This wall closes the rear end of a delivery vehicle's cargo box and carries the user's screen. Positions: x from the centre line, y inward from the outer end face, z above ground.

- Box 780 wide, upright corners of 100 outside radius; the side walls begin at y 210, and a partition of 1.5 mm sheet is welded in across the box at y 208.5 to 210
- Meets the floor (z 435 to 438) and the roof frame (top z 786.5), both 777 wide; stays above the deck at z 395
- Screen body 300 × 228, 2 kg, centred at z 622; M4 points at x ±178, z 532 and 712
- On both sides at y 154: 80 mm stop-button well at z 695 with M4 points 50 above and below; M22 key cylinder at z 616; M22 sensor at z 540
- Trim point M4 on both sides at y 160, z 412; 5.6 mm sleeve of the lamp's lead at x 0, z 427
- Rain, and palms striking the buttons
- 200 a year

One sheet can wrap the whole end, so neither corner needs an upright weld. I take 1.5 mm 5052, which rolls to a 100 mm radius without trouble and welds to floor and roof frame. The blank is about 1,112 × 386.5 mm. It runs from z 400, 5 mm clear of the deck, to the top of the roof frame.

All openings are laser-cut in the flat, before rolling. That works because they stay out of the bends: the 80 mm well hole ends 14 mm before the curve begins and 16 mm before the sheet's edge.

The screen window is 301 × 229, half a millimetre clear all round. Its four fixing holes are 4 mm, for studs pressed in from outside, so that the nuts sit inside the box. The trim points get 5.4 mm holes for clinch nuts, because a thread cut in 1.5 mm sheet would hold only about two turns. Edges that hands meet are broken before powder coating.

CAD program (build123d, mm):

```python
"""Tail wall.

Here y = 0 is the vehicle's middle: the outer end face lies at y = -650, and +y runs inward. x and z are as in the brief.
"""

from build123d import *

SKIN = 1.5
SHEET = 3
FOAM_GAP = 2
CLEAR = {3: 3.4, 4: 4.5, 5: 5.5, 6: 6.6, 8: 9, 10: 11, 12: 12.2, 22: 22.3}  # clearance holes
CLINCH_HOLE = {4: 5.4, 5: 6.4}
WIDTH, HEIGHT, CORNER = 780, 790, 100
LENGTH = 1300
SIDE, END = WIDTH / 2, LENGTH / 2
DECK_Z = 392
PROFILE = 40
DECK_TOP = DECK_Z + SHEET
FLOOR_Z = DECK_TOP + PROFILE
FLOOR_TOP = FLOOR_Z + SHEET
BELT_SIDE_SCREW_Y, BELT_SIDE_SCREW_Z = (30, 260, 490), 412
LAMP_Z = 427
LEAD_HOLE = 6
WALL_LOW, WALL_TOP = DECK_TOP + 5, HEIGHT - SKIN - FOAM_GAP
PARTITION_Y = 440
SCREEN_W = 300
SCREEN_H = 228
SCREEN_Z = 622
SCREEN_STUDS = [(x, SCREEN_Z + z) for x in (-178, 178) for z in (-90, 90)]
DOOR_TOP = 750
DOOR_Z = (DOOR_TOP + FLOOR_TOP) / 2
FLANK_Y, SIDE_SONAR_Z, RELEASE_Z = 496, 540, DOOR_Z + 22  # on both sides, between the side wall and the rounded corner
WELL_Z = 695
WELL_D = 80
WELL_SCREW = 50  # a button head above and below it, high on each flank
X = Vector(1, 0, 0)
Y = Vector(0, 1, 0)


def across(y):
    """An upright plane across the vehicle, for sketches in x and z; it faces the tail."""
    return Plane.XZ.offset(-y)


def along(x):
    """An upright plane along the vehicle, for sketches in y and z; it faces right."""
    return Plane.YZ.offset(x)


def slab(plane, width, height, depth, at=((0, 0),), r=0, mode=Mode.ADD):
    """Extrudes rectangles from the plane."""
    with BuildSketch(plane) as outline:
        with Locations(*at):
            RectangleRounded(width, height, r) if r else Rectangle(width, height)
    extrude(outline.sketch, amount=depth, dir=plane.z_dir, mode=mode)


def boss(plane, d, depth, at=((0, 0),), mode=Mode.ADD):
    """Extrudes circles from the plane."""
    with BuildSketch(plane) as outline:
        with Locations(*at):
            Circle(d / 2)
    extrude(outline.sketch, amount=depth, dir=plane.z_dir, mode=mode)


def holes(plane, d, depth, at=((0, 0),)):
    boss(plane, d, depth, at, Mode.SUBTRACT)


def window(plane, width, height, depth, at=((0, 0),), r=0):
    slab(plane, width, height, depth, at, r, Mode.SUBTRACT)


def flange(middle, length, out, fold, t, leg, r=None):
    """A right-angled bend and its leg. middle: on the outer face, where the bend starts; leg: the height over all."""
    r = r or t
    plane = Plane(middle, x_dir=out, z_dir=out.cross(fold))
    with BuildSketch(plane) as section:
        with BuildLine():
            CenterArc((0, r + t), r + t, -90, 90)
            Polyline((r + t, r + t), (r + t, leg), (r, leg), (r, r + t))
            CenterArc((0, r + t), r, 0, -90)
            Line((0, t), (0, 0))
        make_face()
    extrude(section.sketch, amount=length / 2, both=True)


def end_wall():
    """The sheet that wraps one end of the box from side wall to side wall, drawn at the tail."""
    high, middle = WALL_TOP - WALL_LOW, (WALL_TOP + WALL_LOW) / 2
    slab(across(-END), WIDTH - 2 * CORNER, high, -SKIN, [(0, middle)])
    for s in (-1, 1):
        flange((s * (SIDE - CORNER), -END, middle), high, s * X, Y, SKIN, END - PARTITION_Y, CORNER - SKIN)
    holes(along(-SIDE), CLINCH_HOLE[4], WIDTH, [(-BELT_SIDE_SCREW_Y[-1], BELT_SIDE_SCREW_Z)])
    holes(across(-END), LEAD_HOLE, -SKIN, [(0, LAMP_Z)])
    holes(along(-SIDE), CLEAR[22], WIDTH, [(-FLANK_Y, SIDE_SONAR_Z)])


WELL_SCREWS = [(0, -WELL_SCREW), (0, WELL_SCREW)]

with BuildPart() as wall:
    end_wall()
    window(across(-END), SCREEN_W + 1, SCREEN_H + 1, -SKIN, [(0, SCREEN_Z)], r=3)
    holes(across(-END), 4, -SKIN, SCREEN_STUDS)
    holes(along(-SIDE), CLEAR[22], WIDTH, [(-FLANK_Y, RELEASE_Z)])
    holes(along(-SIDE), WELL_D, WIDTH, [(-FLANK_Y, WELL_Z)])
    holes(along(-SIDE), CLEAR[4], WIDTH, [(-FLANK_Y, WELL_Z + z) for _, z in WELL_SCREWS])

result = wall.part
```
